Please design the last pinion of a 17.6 N m servo, the most heavily loaded small gear in it. It turns on a fixed, hardened 4 mm pin and also carries the wheel that drives it.

Heights are from the rear face of the output wheel:
- Output wheel: 37 teeth, module 1.0, shift -0.4, from 0 to 5 mm, on an axis 24.0 mm away; ratio 37:11
- Driven wheel: hard steel, from 5.7 to 9.2 mm. Its hole is toothed to fit 11 teeth of module 1.0 with shift +0.4, 9.9 mm across inside and 11.84 mm at the tooth gaps, countersunk 0.9 mm at both faces.
- Steel shims: faces at -0.1 and 9.4 mm

It passes on 5.8 N m at the peak, in both directions, at up to 64 rpm, greased. The driven wheel must never work loose. Quantity: 6,000 a year.

The tooth force is 5.8 N m / 5.5 mm = 1,050 N before the mesh's losses, so the flanks must be hard. The part is turned and hobbed from 16MnCr5, then case-hardened except on the spigot.

Both neighbours ask for the same 11 teeth, so one hobbing pass cuts them along the whole 9.3 mm. The first 5.7 mm stay full, 13.6 mm across. Beyond that the blank is turned down to 11.6 mm and the teeth become a spline for the driven wheel. The step is the shoulder that keeps the two wheels 0.7 mm apart.

A ring punch spreads the soft spigot's end into the wheel's countersink and leaves a groove 0.5 mm deep. Inside the groove a ring stands 0.1 mm proud of the wheel, so the shim runs on that and not on the staked metal. The bore is ground to 4.03 mm for 0.03 mm of play on the pin, with 2.6 mm of metal under the teeth.

CAD program (build123d, mm):

```python
"""Fourth pinion."""

import math
from collections import namedtuple
from build123d import *

def polar(start, distance, angle):
    """The point that lies a distance from start, at an angle from +x."""
    return start[0] + distance * math.cos(math.radians(angle)), start[1] + distance * math.sin(math.radians(angle))


ORIGIN = (0, 0)
Mesh = namedtuple("Mesh", "module pinion wheel z width angle")
MESHES = [  # wheels that overlap lie 0.7 apart, more than end play, scatter and tilt take together
    Mesh(0.5, 11, 25, -2, 2, 92),
    Mesh(0.5, 12, 36, 0.7, 2, 193),
    Mesh(0.6, 11, 41, 3.4, 2, 262),
    Mesh(0.8, 11, 34, -0.8, 3.5, 188),
    Mesh(1.0, 11, 37, -6.5, 5, 151),
]
PRESSURE_ANGLE = 20
SHIFT = 0.4  # plus on pinions, minus on wheels
TOPPING = 0.1  # modules off the pinions' tips, which leaves a land twice as wide as the hard case is deep
PINION_BACKLASH = 0.03
Cluster = namedtuple("Cluster", "teeth_end spigot_end pin pin_l pin_z bump")
CLUSTERS = {
    1: Cluster(3.1, -2.1, 3, 16, -8, 5),
    2: Cluster(5.5, 0.6, 3, 16, -8, 5.5),
    3: Cluster(-1.2, 5.5, 3, 16, -8, 5.5),
    4: Cluster(-6.5, 2.8, 4, 20, -12.5, 5.5),
}
PIN_PLAY = 0.03  # in the clusters' bores
SPLINE_TIP, SPLINE_ROOT, SPLINE_LEAD = 0.3, -0.55, 0.5  # in modules: from the pitch circle, and the chamfer on a spigot
STAKE_SINK = 0.9  # in modules: the countersink in a cluster's wheel, which the soft spigot's end fills
STAKE_W, STAKE_DEPTH = 0.8, 0.5  # in modules: the groove that the ring punch leaves at the teeth's root
SMALL_LEAD = 0.2


def turned(profile):
    """A solid of revolution about z from (radius, z) points."""
    with BuildPart() as part:
        with BuildSketch(Plane.XZ):
            Polygon(*profile, align=None)
        revolve(axis=Axis.Z)
    return part.part


def toothed(module, teeth, shift, backlash, tip=None, root=None):
    """An involute gear's outline with a tooth on +x; tip and root radii, if given, cut it down to a spline."""
    angle = math.radians(PRESSURE_ANGLE)
    pitch = module * teeth / 2
    base = pitch * math.cos(angle)
    tip = tip or pitch + module * (1 + shift)
    root = root or pitch - module * (1.25 - shift)
    thick = module * (math.pi / 2 + 2 * shift * math.tan(angle)) - backlash

    def flank(radius, side):
        roll = math.acos(min(base / radius, 1))
        half = thick / (2 * pitch) + math.tan(angle) - angle - math.tan(roll) + roll
        return polar(ORIGIN, radius, side * math.degrees(half))

    blend = 0.2 * module  # root radius
    start = max(base, root + blend)
    radii = [start + (tip - start) * share for share in (0, 0.1, 0.3, 0.6, 1)]
    flank_angle = math.degrees(math.atan2(*flank(start, 1)[::-1]))
    foot_angle = min(flank_angle + math.degrees(blend / root), 178 / teeth)
    with BuildLine() as tooth:
        for side in (-1, 1):
            Spline(*[flank(radius, side) for radius in radii])
            neck = flank(root + blend, side)
            if start > root + blend:
                Line(flank(start, side), neck)
            TangentArc(polar(ORIGIN, root, side * foot_angle), neck, tangent=polar(ORIGIN, 1, side * (foot_angle - 90)))
        ThreePointArc(flank(tip, -1), (tip, 0), flank(tip, 1))
        ThreePointArc(*[polar(ORIGIN, root, a) for a in (foot_angle, 180 / teeth, 360 / teeth - foot_angle)])
    with BuildSketch() as outline:
        with BuildLine():
            with PolarLocations(0, teeth):
                add(tooth.line)
        make_face()
    return outline.sketch


def pinion_d(mesh):
    return mesh.module * (mesh.pinion + 2 * (1 + SHIFT - TOPPING))


def spigot_d(mesh):
    return mesh.module * (mesh.pinion + 2 * SPLINE_TIP)


def pinion_lengths(n):
    """Length of the full teeth of cluster n's pinion, and its whole length."""
    wheel, cluster = MESHES[n - 1], CLUSTERS[n]
    shoulder = wheel.z + wheel.width if cluster.teeth_end > cluster.spigot_end else wheel.z
    return round(abs(cluster.teeth_end - shoulder), 2), round(abs(cluster.teeth_end - cluster.spigot_end), 2)


def pinion_blank(n):
    """Half section of cluster n's pinion: full teeth from z = 0, then the spigot on which the teeth run on as a spline."""
    mesh, (teeth_l, length) = MESHES[n], pinion_lengths(n)
    bore, tip, spigot, lead = (CLUSTERS[n].pin + PIN_PLAY) / 2, pinion_d(mesh) / 2, spigot_d(mesh) / 2, SPLINE_LEAD * mesh.module
    return [(bore + SMALL_LEAD, 0), (tip - SMALL_LEAD, 0), (tip, SMALL_LEAD), (tip, teeth_l), (spigot, teeth_l), (spigot, length - lead), (spigot - lead, length),
            (bore + SMALL_LEAD, length), (bore, length - SMALL_LEAD), (bore, SMALL_LEAD)]


def unstaked_pinion(n):
    mesh = MESHES[n]
    with BuildPart() as pinion:
        extrude(toothed(mesh.module, mesh.pinion, SHIFT, PINION_BACKLASH), pinion_lengths(n)[1])
        add(turned(pinion_blank(n)), mode=Mode.INTERSECT)
    return pinion.part


def spline_bore(mesh):
    return mesh.module * (mesh.pinion + 2 * SPLINE_ROOT)


def wheel_mouth(n):
    return STAKE_SINK * MESHES[n].module if n in CLUSTERS else SMALL_LEAD


n = 4

mesh, (teeth_l, length) = MESHES[n], pinion_lengths(n)
face, hub, outside = teeth_l + MESHES[n - 1].width, spline_bore(mesh) / 2, pinion_d(mesh) / 2
sink, wide, deep = wheel_mouth(n), STAKE_W * mesh.module, STAKE_DEPTH * mesh.module
groove = mesh.module * (mesh.pinion / 2 - 1.25 + SHIFT) - wide / 2
with BuildPart() as pinion:
    add(unstaked_pinion(n))
    add(turned([(groove, face - sink), (hub, face - sink), (hub + sink, face), (groove, face)]))
    add(turned([(groove, length), (groove, face - deep), (groove + wide, face), (outside, face), (outside, length)]), mode=Mode.SUBTRACT)

result = pinion.part
```
